A cable chain feeds a robot that rides up and down on a column. The chain's fixed end needs a support reaching out from the column's side.

Take the column's face as datum, and the chain's lower face as height zero.

- The chain is 36 mm wide and 22 mm high. Its centreline runs 40 mm to one side of the column's centre.
- Its end bracket rests on your part, held by two M5 screws at 173 and 187 mm from the face. The first moving pivot is at 217 mm, and the link there must swing freely.
- The column is an aluminium extrusion with a 5 mm wall. Inside, the wall is flat only to 46 mm from centre; beyond that the corner thickens. Another stage slides 5 mm behind it.
- Chain, cable and hose weigh about 1 kg. Allow 20 N at the pivot.

Indoor use, 1,000 a year.

A shelf with a leg down the column's face is enough, so I cut one strip and bend it once. It is 4 mm S235, zinc plated. The inside bend radius equals the thickness.

With 20 N at the pivot, the shelf sees about 20 × 209 / 101 = 41 MPa beside the bend and gives about 1.4 mm at the pivot. The bend and the leg, which is free down to its upper screws, add about 0.6 mm. A chain doesn't mind 2 mm.

The shelf is 38 mm wide, 1 mm more than the chain on each side. It ends at 206 mm, 11 mm short of the pivot. That is half the chain's height, so the first link can turn past the edge. The free corners are rounded to 6 mm.

The 50 mm leg has four holes for M4 screws on a 15 mm square. The square is shifted 4.5 mm toward the column's centre. Otherwise the outer pair would lie 47.5 mm out and run into the thick corner.

The model, in CadQuery:

```python
"""Chain stay."""

import math
import cadquery as cq

CLEAR = {2: 2.4, 2.5: 2.9, 3: 3.4, 4: 4.5, 5: 5.5, 6: 6.6, 8: 9, 10: 11}
OUTER = 136
CHAIN_PITCH = 30
CHAIN_H = 22
CHAIN_END_SCREWS = [(-30, 0), (-44, 0)]
CHAIN_AT = (278, -40, 68)  # the moving end's pivot, from the robot's foot
CHAIN_BENDS = [angle for count, angle in ((4, 0.5), (4, 0), (1, 8), (16, 10.5), (4, 0), (4, 0.5)) for _ in range(count)]  # at each pivot
STAY_T, STAY_W, STAY_LEG, STAY_SCREWS = 4, 38, 50, 15


def square(side):
    return [(x * side / 2, y * side / 2) for x, y in ((1, 1), (-1, 1), (-1, -1), (1, -1))]


def shifted(points, *origins):
    return [(x + u, y + v) for u, v in origins for x, y in points]


def fixed_end_x():
    """Of the fixed end's pivot, link by link from the moving end."""
    x, heading = CHAIN_AT[0], 0
    for angle in CHAIN_BENDS[:-1]:
        heading += angle
        x += CHAIN_PITCH * math.cos(math.radians(heading))
    return x


STAY_FACE = cq.Plane(origin=(STAY_T, 0, STAY_SCREWS / 2 + 10 - STAY_LEG), xDir=(0, 1, 0), normal=(1, 0, 0))
STAY_POINTS, STAY_REACH = shifted(square(STAY_SCREWS), (4.5, 0)), fixed_end_x() - OUTER / 2

t = STAY_T
end = STAY_REACH - CHAIN_H / 2

# bent plate, with its free corners rounded
part = (
    cq.Workplane("XZ")
    .moveTo(0, -STAY_LEG)
    .lineTo(t, -STAY_LEG)
    .lineTo(t, -2 * t)
    .tangentArcPoint((2 * t, -t), relative=False)
    .lineTo(end, -t)
    .lineTo(end, 0)
    .lineTo(2 * t, 0)
    .tangentArcPoint((0, -2 * t), relative=False)
    .close()
    .extrude(STAY_W / 2, both=True)
    .edges("|Z and >X")
    .fillet(6)
)

# holes for the chain's end
part = (
    part.copyWorkplane(cq.Workplane("XY"))
    .pushPoints(shifted(CHAIN_END_SCREWS, (STAY_REACH, 0)))
    .hole(CLEAR[5], t)
)

# screws
part = part.copyWorkplane(cq.Workplane(STAY_FACE)).pushPoints(STAY_POINTS).hole(CLEAR[4], t)

result = part
```
